Lid of a small folding camera drone; the GPS antenna under it must see the sky. 100,000 a year.

Origin: centreline, plane of the hull's rim, 77.6 mm behind the nose; y runs aft, z up.

- Rim: 136 mm long, 57 mm wide at the shoulders, 46 at the waist.
- 1.7 mm screws from below: 3.95 mm hull seats at (±18.3, −67, −4) and (±7, 48.6, −0.6), and two 3.7 mm arm posts at (±21.9, −39.9), tips 0.6 proud with a 0.3 mm lead-in. Each arm presses up there with up to 16 N.
- GPS board: top face at z 2.7, 1.4 mm screws at (±10, 31), antenna 4 mm tall.
- Plug-in sensor: neck 13 × 15 mm at (0, −6), seated at z 6.9; pins at y −2.6; hooks' inner faces at x ±4.3, y −8.5, catching at z −0.5. It gets 15 N knocks.
- Button at (0, −31): 8.3 mm cap, 10.6 mm flange at z 7.4.
- Two trims, 5 × 10 mm, at (±17, 32, 5.5), gate marks behind.

The antenna rules out metal, and at this volume a moulded ABS shell is the natural answer. It opens downward, and all bosses, seats and slots stand upright, so two mould halves form them.

The side walls are 1.2 mm at the rim and thicken to as much as 1.6 mm at the roof's edge. The roof is 1.7 mm, because a decorative groove takes 0.7 mm out of it and 1.0 mm must remain. It is crowned both ways.

Four bosses reach down into the hull's seats and locate the shell. Shallow sockets take the tips of the arm posts, so that the posts are held at both ends. The sockets have no lead-in: one of 0.3 mm would, with the post's own, use up the whole 0.6 mm, and no upright wall would bear on the post. Without it 0.3 mm bears, and the post's own lead-in still guides it in.

The sensor's neck drops into a well. The hooks pass through slots with funnels and catch under a hanging rib, 8.1 mm wide and 1.2 mm thick.

The button's hole is 8.8 mm, smaller than the flange, so the button can't fall out. The trims' recesses have bevelled walls that centre them for gluing, and a hole under each clears its gate mark.

The part in CadQuery (millimetres):

```python
"""Top shell. The plane of the hull's rim lies at z = 37.5 here; x and y are as in the brief."""

import math
import cadquery as cq

WALL = 1.1
DRAFT = 0.6                      # degrees, on all walls, ribs and bosses
ROOT_R = 0.3
ARC = "arc"                      # marks a point of an outline that an arc passes through
SHELL_PILOT = 1.35
SMALL_PILOT = 1.1
SHELL_BOSS, SMALL_BOSS = 3.8, 3.2
LEAD_IN, SPIGOT_H, SPIGOT_PLAY = 0.3, 0.6, 0.1  # of the bosses and posts that locate one moulding on the next
PLATE = 1.2                      # side walls, the well's floor and the rib under it
RIM_Z = 37.5
CREASE_Z = 39.3
FACET_Z = 49.0
RIM = [(0, -77.6, ARC), (15, -77), (22.7, -70.3), (27.3, -59), (28.3, -53), (28.2, -36), (26.2, -19.8), (23.6, -15.5),
       (22.9, 5, ARC), (24.2, 23.2), (24.8, 26.5), (23.3, 44), (19.3, 47.3), (14.3, 57.7), (0, 58.1, ARC)]
CREASE = [(0, -77.2, ARC), (14.8, -76.6), (22.4, -70), (26.9, -59), (27.8, -53), (27.7, -36), (25.6, -20), (22.7, -15.6),
          (21.8, 5, ARC), (23.2, 22.6), (24.2, 26.4), (22.5, 43.4), (18.8, 46.6), (13.9, 57), (0, 57.4, ARC)]
FACETS = [(0, -74, ARC), (13.4, -73.6), (20, -67.6), (22.6, -58), (22.8, -52), (22.2, -36), (21.6, -21.6), (12.8, -11),
          (12.4, 2, ARC), (12.2, 13.6), (22.2, 27), (20.4, 41.4), (17.2, 44), (12.6, 54), (0, 54.4, ARC)]
CROWN_Z, CROWN_Y, CROWN_R, SPINE_R = 48.1, -8.0, 85.0, 650.0
ROOF_WALL, GROOVE_DEPTH, GROOVE_BEVEL = 1.7, 0.7, 35
ROOF_R = 0.6                     # inside, between roof and walls
HOOD = [(-58, 47.1, 10.8, 0.5), (-80, 40.7, 12.4, 1.9)]   # y, height, half width and step of the nose's raised band
TAIL = [(44, 46.6), (60, 42.2)]
NOSE_SEAM_Y, SEAM_W, SEAM_DEPTH = -61.0, 0.5, 0.25  # the fine line across the nose
GROOVE_OUT = [(6.9, -38.8, 1.6), (11.3, -55.6, 0.8), (22.8, -49, 1.6), (22.5, -23.6, 2), (13.3, -11.6, 3), (12.8, 16.6, 9), (11.2, 45.2, 4.2)]
GROOVE_IN = [(7.9, -37.1, 2.2), (11.9, -53.1, 0.6), (20.5, -47.7, 1), (20, -24.4, 2), (11.1, -12.4, 3), (10.6, 16.4, 9), (9, 41.8, 3)]
VENT = [(14.4, 24.4), (20.9, 27.9), (20.1, 39.8), (13.5, 36.2)]
VENT_Z = 43.0
VENT_BEVEL = 18
TRIM_GAP = 1.1
TRIM_GATE, GATE_ROOM = (17.2, 32), 2.4  # on a trim's back, and the hole under it that takes the gate's vestige
BUTTON_Y = -31.0
BUTTON_D = 8.4
BUTTON_FLANGE = 10.6
BUTTON_Z = 44.9
BUTTON_SEAT_Z = BUTTON_Z + 0.4
NOSE_SCREW, TAIL_SCREW = (18.3, -67), (7, 48.6)
NOSE_SEAT_Z = 33.5
POST_D = 3.7
FRONT_MOTOR = (77, -73)          # the motor's axis with the arm open, on the right side
FRONT_HEADING = -31              # degrees from +x
FRONT_EYE = (-64.3, 0)           # the pivot, in the arm's own coordinates
TURRET_Y = -6.0                  # the turret is the plug-in sensor
NECK = (13, 15)
NECK_Z = 44.4
HEADER_Y = 3.4
HOOK_Y = -2.5
KEEPER_X, KEEPER_Z = 4.05, 37.0  # half width and lower edge of the rib that the turret's hooks catch
HOOK_SLOT = (1.8, 4.6)
FUNNEL = (0.6, 0.8)
GPS, GPS_Y, GPS_Z, GPS_SCREW_X = (24, 18, 0.8), 31.0, 39.4, 10.0


def both(half):
    """An outline from its +x half."""
    return [*half, *[(-p[0], *p[1:]) for p in reversed(half) if p[0]]]


def pair(x, y):
    return [(-x, y), (x, y)]


def flipped(points):
    return [(-p[0], *p[1:]) for p in reversed(points)]


def centred(x, y, size, r=0):
    a, b = size[0] / 2, size[1] / 2
    corners = [(x - a, y - b), (x + a, y - b), (x + a, y + b), (x - a, y + b)]
    return [(*p, r) if r else p for p in corners]


def slope(height, angle=DRAFT):
    return abs(height) * math.tan(math.radians(angle))


def headings(points):
    """The directions in which an outline reaches and leaves each of its points."""
    def leaving(k, way):
        p, m, q = (cq.Vector(*points[(k + way * i) % len(points)][:2]) for i in range(3))
        bent = ARC in points[(k + way) % len(points)]
        return ((m - p) * (q - p).Length ** 2 - (q - p) * (m - p).Length ** 2 if bent else m - p).normalized() * way

    def crown(k):
        a, p, b = (cq.Vector(*points[(k + i) % len(points)][:2]) for i in (-1, 0, 1))
        return ((b - p) * (a - p).Length ** 2 - (a - p) * (b - p).Length ** 2).normalized()

    return [(crown(k),) * 2 if ARC in p else (leaving(k, -1), leaving(k, 1)) for k, p in enumerate(points)]


def inset(points, by, radii=True):
    """A counter-clockwise outline moved inward, by one distance or by one for each point."""
    out = []
    for k, (p, (u, v)) in enumerate(zip(points, headings(points))):
        d = by[k] if isinstance(by, list) else by
        q = cq.Vector(*p[:2]) + cq.Vector(-u.y - v.y, u.x + v.x) * (d / (1 + u.dot(v)))
        rounded = len(p) > 2 and ARC not in p and radii
        out.append((q.x, q.y, *([max(p[2] - math.copysign(1, u.cross(v).z) * d, 0.3)] if rounded else p[2:])))
    return out


def outline(points, z, plane="XY"):
    """A closed wire through corners (x, y), rounded corners (x, y, radius) and points on arcs (x, y, ARC)."""
    frame, corners = cq.Plane.named(plane), []

    def at(v):
        return frame.toWorldCoords((v.x, v.y, z))

    for p, (u, v) in zip(points, headings(points)):
        c = cq.Vector(*p[:2])
        if len(p) == 2 or ARC in p:
            corners.append([c])
        else:
            half = math.acos(u.dot(v)) / 2
            run = p[2] * math.tan(half)
            corners.append([c - u * run, c + (v - u).normalized() * (p[2] / math.cos(half) - p[2]), c + v * run])
    edges = []
    for k, here in enumerate(corners):
        if ARC in points[k]:
            continue
        if len(here) == 3:
            edges.append(cq.Edge.makeThreePointArc(*map(at, here)))
        following, after = (k + 1) % len(points), (k + 2) % len(points)
        if ARC in points[following]:
            edges.append(cq.Edge.makeThreePointArc(at(here[-1]), at(corners[following][0]), at(corners[after][0])))
        else:
            edges.append(cq.Edge.makeLine(at(here[-1]), at(corners[following][0])))
    return cq.Wire.assembleEdges(edges)


def stack(*levels, plane="XY"):
    """A ruled loft through (outline, height) levels."""
    return cq.Solid.makeLoft([outline(points, z, plane) for points, z in levels], True)


def group(*shapes):
    """Several solids on one workplane."""
    return cq.Workplane("XY").newObject(shapes)


def drafted(points, root, tip, angle=DRAFT):
    """A rib or pocket with this outline at its tip, which widens toward its root."""
    return stack((inset(points, -slope(tip - root, angle)), root), (points, tip))


def roots(body, places, d, tip):
    """The edges in which hanging bosses, d across, meet a roof."""
    def round_about(edge, place):
        return all(p.z > tip + 1 and abs(math.dist((p.x, p.y), place) - d / 2) < 0.2 for p in map(edge.positionAt, (0, 0.5, 1)))

    return [edge for edge in body.edges().vals() if any(round_about(edge, place) for place in places)]


def pegs(places, d, root, tip):
    """Bosses or cored holes, d across at the tip and wider toward the root."""
    way = math.copysign(1, tip - root)
    peg = cq.Solid.makeCone(d / 2 + slope(tip - root), d / 2, abs(tip - root))
    return [peg.moved(cq.Location(cq.Plane((x, y, root), (math.copysign(1, x), 0, 0), (0, 0, way)))) for x, y in places]


def pins(places, d, z0, z1):
    return [cq.Solid.makeCylinder(d / 2, z1 - z0, cq.Vector(x, y, z0)) for x, y in places]


def spigots(places, d, root, tip):
    """Hanging pegs with a lead-in at the tip."""
    return [peg.chamfer(LEAD_IN, None, peg.faces("<Z").Edges()) for peg in pegs(places, d, root, tip)]


def mouths(places, d, z, way, size=LEAD_IN):
    """Lead-ins of holes that open at z, upward (1) or downward (-1)."""
    return [cq.Solid.makeCone(d / 2 - 0.1, d / 2 + size + 0.1, size + 0.2, cq.Vector(x, y, z - way * (size + 0.1)), cq.Vector(0, 0, way))
            for x, y in places]


FRONT_PIVOT = (cq.Location((*FRONT_MOTOR, 0), (0, 0, 1), FRONT_HEADING) * cq.Location((*FRONT_EYE, 0))).toTuple()[0][:2]


def roof_z(x, y):
    return CROWN_Z - (y - CROWN_Y) ** 2 / (2 * SPINE_R) - x * x / (2 * CROWN_R)


def dome(drop):
    """All that lies under the roof, which is crowned both ways."""
    def section(y):
        top = [cq.Vector(x, y, roof_z(x, y) - drop) for x in (32, 0, -32)]
        sides = cq.Wire.makePolygon([top[2], cq.Vector(-32, y, 20), cq.Vector(32, y, 20), top[0]])
        return cq.Wire.assembleEdges([cq.Edge.makeSpline(top, parameters=[0, 0.5, 1]), *sides.Edges()])

    return cq.Solid.makeLoft([section(CROWN_Y + y) for y in (-80, 0, 80)])


def cowl(wall, drop):
    """The top shell's outer body, or the room inside it."""
    hood = [([(-32, z - step - 7), (-half - 1.5 * step, z - step - 1.3), (-half, z - 0.9), (0, z, ARC), (half, z - 0.9),
              (half + 1.5 * step, z - step - 1.3), (32, z - step - 7), (32, 60), (-32, 60)], -y) for y, z, half, step in HOOD]
    tail = [([(-32, z - 6), (0, z, ARC), (32, z - 6), (32, 60), (-32, 60)], -y) for y, z in TAIL]
    levels = [(inset(both(RIM), wall), RIM_Z - wall / 4), (inset(both(CREASE), wall), CREASE_Z - wall / 2), (inset(both(FACETS), wall), FACET_Z - wall)]
    slants = [stack(*slant, plane="XZ").moved(cq.Location((0, 0, -drop))) for slant in (hood, tail)]
    return cq.Workplane(obj=stack(*levels)).intersect(dome(drop)).cut(group(*slants))


def groove():
    """The bevelled groove round the raised panel."""
    def flank(half, way):
        points, lean = both(half), way * math.tan(math.radians(GROOVE_BEVEL))
        return stack(*[(inset(points, [lean * (roof_z(*p[:2]) - z) for p in points], radii=False), z) for z in (43.2, 48.4)])

    return cq.Workplane(obj=flank(GROOVE_OUT, 1)).cut(group(flank(GROOVE_IN, -1), dome(GROOVE_DEPTH)))


def trim_seat(vent):
    """A shoulder's recess, whose bevelled walls centre the trim."""
    foot, height = TRIM_GAP - 0.35, 4
    return stack(*[(inset(vent, foot - z * math.tan(math.radians(VENT_BEVEL))), VENT_Z + z) for z in (0, height)])


def hook_slots():
    """In the floor of the turret's well, each with its funnel."""
    wide = [size + 2.25 * more for size, more in zip(HOOK_SLOT, FUNNEL)]
    levels = ((HOOK_SLOT, NECK_Z - PLATE - 0.5), (HOOK_SLOT, NECK_Z - FUNNEL[1]), (wide, NECK_Z + FUNNEL[1] / 8))
    return [stack(*[(centred(x, TURRET_Y + HOOK_Y, size), z) for size, z in levels]) for x, _ in pair(KEEPER_X + HOOK_SLOT[0] / 2 + 0.05, 0)]


def post_sockets(pivot, z):
    """For the tips of a pair of pivot posts. They have no lead-in, so that an upright wall bears on the posts below their own."""
    return pins(pair(*pivot), POST_D + SPIGOT_PLAY, z - 0.5, z + SPIGOT_H)


def neck(grow=0.0):
    return inset(centred(0, TURRET_Y, NECK, 2), -grow)


def make_top_shell():
    well_z, vents, outside = NECK_Z - PLATE, [VENT, flipped(VENT)], cowl(0, 0)
    seam = (
        cq.Workplane("XY", origin=(0, NOSE_SEAM_Y, CREASE_Z))
        .box(48, SEAM_W, FACET_Z - CREASE_Z, centered=(True, True, False))
        .cut(outside.translate((0, 0, -SEAM_DEPTH)))
    )

    room = cowl(PLATE, ROOF_WALL)
    roof = [edge for face in room.faces().vals() if face.normalAt().z > 0.95 for edge in face.Edges()]
    border = [edge for edge in roof if sum(edge.isSame(other) for other in roof) == 1 and edge.positionAt(0.5).y > HOOD[0][0] + 1]
    room = room.newObject(border).fillet(ROOF_R)
    for place, d, tip in ((FRONT_PIVOT, POST_D + 2, RIM_Z - 1), (TAIL_SCREW, SHELL_BOSS + 0.2, RIM_Z + 0.5), ((GPS_SCREW_X, GPS_Y), SMALL_BOSS, GPS_Z + GPS[2])):
        boss, = pegs([place], d, 50, tip)
        room = room.cut(group(boss, boss.mirror("YZ")))
        room = room.newObject(roots(room, pair(*place), d, tip)).fillet(ROOT_R)
    room = room.cut(group(
        drafted(neck(WALL), 50, well_z),
        *pegs([(0, BUTTON_Y)], BUTTON_FLANGE + 1, 50, BUTTON_SEAT_Z),
        *[drafted(inset(v, -0.9), 50, VENT_Z - 1) for v in vents],
        *pegs(pair(*NOSE_SCREW), SHELL_BOSS + 0.3, 50, RIM_Z + 0.5),
    ))

    shell = outside.cut(groove()).cut(seam).cut(room)
    # bosses that reach down into the hull's sockets
    shell = shell.union(group(
        *spigots(pair(*TAIL_SCREW), SHELL_BOSS, RIM_Z + 1, RIM_Z - SPIGOT_H),
        *spigots(pair(*NOSE_SCREW), SHELL_BOSS, RIM_Z + 1, NOSE_SEAT_Z),
    ))
    shell = shell.union(group(drafted(centred(0, TURRET_Y + HOOK_Y, (2 * KEEPER_X, PLATE)), NECK_Z - 0.5, KEEPER_Z)))  # the turret's hooks catch under it
    shell = shell.cut(group(*hook_slots()))
    # seats of the shoulder trims, the turret's well, and the holes for its header and the button
    header = cq.Workplane("XY", origin=(0, TURRET_Y + HEADER_Y, 42)).rect(9.4, 3.4).extrude(4).edges("|Z").fillet(0.5)
    shell = shell.cut(group(
        *[trim_seat(v) for v in vents],
        drafted(neck(0.1), 50, NECK_Z),
        *pins([(0, BUTTON_Y)], BUTTON_D + 0.4, 44, 50),
    )).cut(header)
    shell = shell.cut(group(
        *pegs(pair(*FRONT_PIVOT), SHELL_PILOT, RIM_Z - 1, 42.6),
        *pegs(pair(*TAIL_SCREW), SHELL_PILOT, RIM_Z - 1, 42.8),
        *pegs(pair(*NOSE_SCREW), SHELL_PILOT, NOSE_SEAT_Z - 1, 39.4),
        *pegs(pair(GPS_SCREW_X, GPS_Y), SMALL_PILOT, GPS_Z, 44.5),
    ))
    shell = shell.cut(group(*post_sockets(FRONT_PIVOT, RIM_Z), *pegs(pair(*TRIM_GATE), GATE_ROOM, VENT_Z - 1.5, VENT_Z + 0.5)))
    return shell.cut(group(*mouths([(0, BUTTON_Y)], BUTTON_D + 0.4, BUTTON_SEAT_Z, -1, 0.5)))


result = make_top_shell()
```
